A palletizing robot's turning parts all stand on one upright column. Heights are from its foot, angles from straight ahead. It fills the 355 mm between a foot plate 720 mm square and a deck 550 mm wide. A reducer flange of 440 mm diameter turns inside the top 60 mm, and a round seat for that reducer fills the inside from 206 to 236 mm. Cables enter at 180° from a box 234 mm wide and 134 high inside, centred 100 mm up. At 90° and the same height a fitter must get a hand and a key to M14 screws under the seat; the cover there has four M6 screws, 27.5° and 55 mm either side of its middle. A tilting moment of up to 14,000 N m swings round the column in every cycle. It stands indoors in dust; 120 are needed a year.

The reducer flange sets the bore. At 484 mm it leaves 22 mm all round, and with a 12 mm wall the outside is 508 mm, which still leaves 21 mm of deck on each side for a weld.

I roll it from S235 plate and weld the seam, so that both openings are laser cut while the plate is flat. Openings this large would let the plate kink in the rolls, so their blanks stay in on short tabs, clear of the corners, until the seam is welded; then the tabs are cut and ground flush. The uncut tube has a section modulus of 2.27 million mm³, so 14,000 N m gives only 6 MPa. The openings therefore govern. The cable window takes 52° and is 126 mm high, just inside the box. The hand hole takes 50° and is 140 mm high. Together they remove 102° of the ring at one height, and the moment comes from every side in turn, so all their corners have a radius of 25 mm. Four M6 threads through the wall hold the cover.

CAD program (build123d, mm):

```python
"""Column. Rolled from plate; the window for the cables faces -X."""

from math import cos, radians, sin
from types import SimpleNamespace as Sizes
from build123d import *

def polar(radius, angle, centre=(0, 0)):
    return centre[0] + radius * cos(radians(angle)), centre[1] + radius * sin(radians(angle))


def plus(a, b):
    return a[0] + b[0], a[1] + b[1]


def corners(width, height, centre=(0, 0)):
    return [plus(centre, (sx * width / 2, sy * height / 2)) for sx, sy in ((1, 1), (-1, 1), (-1, -1), (1, -1))]


TABLE_Z = 450                                  # top of the turntable
FOOT = Sizes(side=720, t=20, corner=20, hole=440, anchor=22, anchor_at=(640, 400))        # M20 anchors
DECK = Sizes(length=710, width=550, t=30, gap=15)
TABLE = Sizes(length=740, width=610, t=30, recess=3, circle=340)
DECK_Z = TABLE_Z - TABLE.t - DECK.gap - DECK.t
COLUMN = Sizes(od=508, wall=12, height=DECK_Z - FOOT.t, window=(52, 126), corner=25)      # window: degrees, height; corner: radius in both openings
COLUMN_ID = COLUMN.od - 2 * COLUMN.wall
HAND_HOLE = Sizes(toward=90, window=(50, 140), cover=(60, 164), t=3, screws=(55, 110))      # to the waist's drain, screws and clips; degrees and height
BOX = Sizes(w=250, h=150, wall=8, r=16, z=120, reach=320)                                 # socket box


def section(*steps):
    """Half section of a round piece about Z, from (diameter, z) corners."""
    with BuildSketch(Plane.XZ) as sketch:
        Polygon(*[(d / 2, z) for d, z in steps], align=None)
    return sketch.sketch


def radial(radius, angle, z):
    """On a round wall, its Z pointing outward."""
    return Rot(0, 0, angle) * Pos(radius, 0, z) * Rot(0, 90, 0)


WINDOW_Z = BOX.z - FOOT.t
COVER_SCREWS = corners(*HAND_HOLE.screws)      # (degrees, z) from the cover's middle

with BuildPart() as piece:
    revolve(section((COLUMN_ID, 0), (COLUMN.od, 0), (COLUMN.od, COLUMN.height), (COLUMN_ID, COLUMN.height)), Axis.Z)
    for toward, (angle, height) in ((180, COLUMN.window), (HAND_HOLE.toward, HAND_HOLE.window)):
        with BuildSketch(Plane.XY.offset(WINDOW_Z)):
            Polygon((0, 0), polar(COLUMN.od, toward - angle / 2), polar(COLUMN.od, toward + angle / 2), align=None)
        extrude(amount=height / 2, both=True, mode=Mode.SUBTRACT)
        fillet(piece.edges(Select.LAST).filter_by(GeomType.LINE).filter_by(Plane.XY), COLUMN.corner)
    with Locations(*[radial(COLUMN.od / 2, HAND_HOLE.toward + angle, WINDOW_Z + z) for angle, z in COVER_SCREWS]):
        Hole(3, COLUMN.wall + 2)

result = piece.part
```
